- Function: hold one barrel roller of a mecanum wheel between two side plates, and clamp the roller's inner sleeve so that it cannot turn.
- All lengths run from the roller's middle and are the same both ways.
- Sleeve: bore 12.2 mm, ends at 100.
- Side plates: from 100 to 111, with a reamed hole of 12.03 mm. At 111 there is a flat seat in a notch of 15 mm radius, open outward.
- Load: the wheel's 8.6 kN on this roller alone, up to 82 mm from its middle; end thrust up to 6 kN.
- It must go in from one side after roller and plates are in place.
- Wet floors and vibration.
- 640 a year.

At worst the nearer plate takes 8.6 x (100 + 82) / 200 = 7.8 kN. On a 12 mm section that is 69 MPa of shear, which suits tempered 42CrMo4. Bright bar is sold in that state and diameter, so only the ends are turned.

The full 12 mm runs to 108, so it fills 8 of the plate's 11 mm and takes the shear, not the thread. It stops 3 mm short of the nut's seat, so the nut clamps plate and sleeve and never meets the shoulder.

A relief of 7.7 x 2.5 mm ends the thread cleanly. M10 then runs to 126, which leaves a lock nut of 11.4 mm with 3.6 to spare. An M10 nut also leaves room for a socket in the notch.

Both ends are alike and smaller than the hole, so the 252 mm axle slides through from either side. It is blackened, but that alone does not stop rust on wet floors, so it goes in with a coat of waterproof grease, and its ends and nuts are greased over once they are tight.

The model, in CadQuery:

```python
"""Roller axle."""

import cadquery as cq

NUT_SEAT = 111
ROLLER_AXLE_HALF = 126
ROLLER_AXLE_D = 12
AXLE_THREAD, AXLE_SHOULDER, AXLE_RELIEF_D, AXLE_RELIEF = 10, NUT_SEAT - 3, 7.7, 2.5

axle = (
    cq.Workplane("XY")
    .circle(ROLLER_AXLE_D / 2)
    .extrude(AXLE_SHOULDER)
    .faces(">Z").edges().chamfer(0.5)
    .faces(">Z").workplane()
    .circle(AXLE_RELIEF_D / 2)
    .extrude(AXLE_RELIEF)
    .faces(">Z").workplane()
    .circle(AXLE_THREAD / 2)
    .extrude(ROLLER_AXLE_HALF - AXLE_SHOULDER - AXLE_RELIEF)
    .faces(">Z").edges().chamfer(1)
    .mirror("XY", union=True)
)

result = axle
```
